- Stands between a hot lamp house and the optical bench plate, and screens the plate from the lamp's lower electrode. Cooling air must pass up round the lamp.
- Datum: lamp axis, with the plate's top at z = 0. The plate is earthed aluminium, 6 mm thick, with a 44 mm hole.
- The house has a 50 mm square foot at z = 20 and a 42 mm opening. It is held by M4 screws from below the plate, at (-20, -20) and (20, 20).
- The electrode's clamp is 16 mm across, from z = -41 to -15. The lamp's 12 mm metal end goes on up to z = -10.
- An insulating support lies below, its top at z = -37; it tilts a little for alignment.
- Ignition pulses reach 30 kV: keep at least 30 mm of path through air to plate and house.
- The house may run 50 K hotter than the plate. 1,000 are needed a year.

Without a screen, the lamp's metal end is only about 16 mm from the plate. The piece must insulate against both voltage and heat, so it is steatite, dry pressed and fired.

A 43 mm skirt goes through the plate's hole down to z = -33, clear of the support. A spark must now run 27 mm down the skirt, 4.5 mm under its wall and 9 mm in to the clamp: about 40 mm. The 34 mm bore leaves 9 mm round the clamp for air.

Above the plate, a 50 mm square block, 20 mm high, carries the house. At 2.5 W/m K, it passes about 2.5 x 0.0016 x 50 / 0.020 = 10 W into the plate.

The bore is straight and the outside has a single step, so the shape presses along one axis. Two plain 4.8 mm holes pass the screws, and there are no threads in the ceramic.

The model, in build123d:

```python
"""Lamp bushing. Keeps the house's heat off the bench; its skirt screens the bench from the cathode and leads air up the lamp."""

from math import radians, tan
from build123d import *

BEAM_Z = 185
BENCH_Z = 145
LAMP_L = 150
LAMP_Z = BEAM_Z - LAMP_L / 2
HOUSE = 50
HOUSE_SCREWS = [(-20, -20), (20, 20)]
PLINTH = 20
CENTRE = [(0, 0)]
CUT = Mode.SUBTRACT


def slab(w, l, z0, z1, at=CENTRE, on=Plane.XY, r=0, taper=0, mode=Mode.ADD):
    """Rectangles w x l at z0, drawn to z1."""
    with BuildSketch(on.offset(z0)) as s, Locations(*at):
        RectangleRounded(w, l, r) if r else Rectangle(w, l)
    extrude([face if z1 > z0 else -face for face in s.sketch.faces()], abs(z1 - z0), taper=taper, mode=mode)


def boss(d, z0, z1, at=CENTRE, on=Plane.XY, taper=0, mode=Mode.ADD):
    """Circles of d at z0, drawn to z1."""
    length, feet = abs(z1 - z0), [Plane(on.from_local_coords((x, y, z0)), on.x_dir, on.z_dir * (z1 - z0)) for x, y in at]
    add([Solid.make_cone(d / 2, d / 2 - length * tan(radians(taper)), length, foot) if taper else Solid.make_cylinder(d / 2, length, foot) for foot in feet], mode=mode)


def hole(d, z0, z1, at=CENTRE, on=Plane.XY, taper=0):
    boss(d, z0, z1, at, on, taper, CUT)


with BuildPart() as p:
    slab(HOUSE, HOUSE, 0, PLINTH, r=3)
    boss(43, LAMP_Z + 2 - BENCH_Z, 0)
    hole(34, LAMP_Z - BENCH_Z, PLINTH)
    hole(4.8, 0, PLINTH, HOUSE_SCREWS)

result = p.part
```
